The rod that works the three jaws of an underwater grabber and keeps the sea out of its motor.

Datum: axis and rear end of the aluminium head, plus toward the jaws; jaws shut; mm.

- Travel 7 forward opens the jaws.
- Drive: an M6 × 1 screw from behind, its tip at +6; 500 N peak, but the screw can close on 1500 N. Its motor's screw heads end at −13. The tube round it is 23 inside.
- Head: bore 13.2 to +6, then 12.2 from +7.5 to +23, to be sealed against 2 MPa; plastic bush, bore 12.04, from +23 to +38.
- A 3 mm pin at +4, its end 4.7 from the axis, stops rotation.
- A rubber washer 12 × 19 × 2.5 on the rod meets the head when the jaws are open.
- Jaw teeth, of anodised aluminium: 6 across, three at 120°, centred at +45.5. They swing to within 2.6 of the axis.
- Sea water. 150 a year.

One end lives in sea water and slides in the bush, so the rod is turned from 316, which needs no coating that could wear off. It is 11.96 across and 63.6 long, guided by the bush and clear of the head's aluminium. The jaws' aluminium teeth do bear on its neck: their anodising will wear through there, and beside the steel they can then corrode, so the neck is kept greased and worn jaws are changed.

The teeth decide the thinnest place. They come within 2.6 of the axis, so the neck is 5 across and 6.1 wide. The sea adds π × 6.1² × 2 = 234 N to the 1500 on which the screw can close, and 1734 / 19.6 = 88 MPa is less than half of this steel's 205 at yield.

Two O-ring grooves start at +8 and +12. Over the 7 mm travel they stay between +8 and +21.7, inside the sealed bore. On a root of 8.9 a 2 mm ring is squeezed by 17 per cent.

The M6 thread is 20 deep and ends where the first groove begins, so only the narrower tap drill runs under it, leaving 1.95 mm of wall. A milled keyway 3.1 wide takes the pin, with 1.4 mm of overrun each way. The tail's collar, 19 across, backs the rubber washer.

The part in CadQuery (millimetres):

```python
"""Push rod. z runs toward the jaws, and the head's rear end, the brief's datum, is at z = 128. Drawn back, as with the jaws shut; the buffer on its collar meets the head when they are open."""

from math import radians, tan
import cadquery as cq

GRAB_GROOVE = (9.2, 2.65, 10.4)
ROD_R = 6
ROD_FROM = 116
ROD_GROOVES = (136, 140)
ROD_GROOVE_R = 4.45
ROD_NECK_R = 2.5
ROD_COLLAR_R, BUFFER_T, KEYWAY_OVERRUN = 9.5, 2.5, 1.4  # the buffer ends the opening softly: it gives 1 at the drive's limit
HEAD_FROM = 128
KEY_Z = 132
KEY_R = 4.7
JAW_PIVOT_Z = 177
JAW_TOOTH_R = 3
STROKE = 7
ROD_TAP = (6, 20)
PITCH = {1.6: 0.35, 2: 0.4, 2.5: 0.45, 3: 0.5, 4: 0.7, 5: 0.8, 6: 1}


def turned(points, z=0):
    """A round piece from its half section (r, z)."""
    return cq.Workplane("XZ", origin=(0, 0, z)).polyline(points).close().revolve(360, (0, 0, 0), (0, 1, 0))


def grooved(radius, start, width, root):
    """A groove's four corners in a half section, in rising z."""
    return [(radius, start), (root, start), (root, start + width), (radius, start + width)]


def drill_depth(d, depth):
    """How deep the tap drill's full diameter goes for a blind thread."""
    return depth + 3 * PITCH[d]


def tap_form(d, depth, z):
    """A blind tapped hole going up from z."""
    core, deep = (d - PITCH[d]) / 2, drill_depth(d, depth)
    return turned([(0, 0), (d / 2, 0), (d / 2, depth), (core, depth), (core, deep), (0, deep + core * tan(radians(31)))], z)


ROD_SLIDE_R = ROD_R - 0.02
ROD_NECK = (JAW_PIVOT_Z - STROKE / 2 - JAW_TOOTH_R - 0.05, 2 * JAW_TOOTH_R + 0.1, ROD_NECK_R)
ROD_TO = ROD_NECK[0] + ROD_NECK[1] + 3
ROD_COLLAR_TO = HEAD_FROM - STROKE - BUFFER_T
ROD_KEYWAY = (KEY_Z - STROKE - KEYWAY_OVERRUN, KEY_Z + KEYWAY_OVERRUN, 3.1, KEY_R - 0.2)  # ends, width and floor

grooves = [p for start in ROD_GROOVES for p in grooved(ROD_SLIDE_R, start, GRAB_GROOVE[1], ROD_GROOVE_R)]
start, end, width, floor = ROD_KEYWAY
keyway = (
    cq.Workplane(cq.Plane(origin=(floor, 0, (start + end) / 2), xDir=(0, 0, 1), normal=(1, 0, 0)))
    .slot2D(end - start + width, width)
    .extrude(ROD_R)
)
rod = (
    turned([
        (0, ROD_FROM), (ROD_COLLAR_R, ROD_FROM), (ROD_COLLAR_R, ROD_COLLAR_TO), (ROD_SLIDE_R, ROD_COLLAR_TO),
        *grooves, *grooved(ROD_SLIDE_R, *ROD_NECK),
        (ROD_SLIDE_R, ROD_TO - 0.5), (ROD_SLIDE_R - 0.5, ROD_TO), (0, ROD_TO),
    ])
    .cut(tap_form(*ROD_TAP, ROD_FROM))
    .cut(keyway)
)

result = rod
```
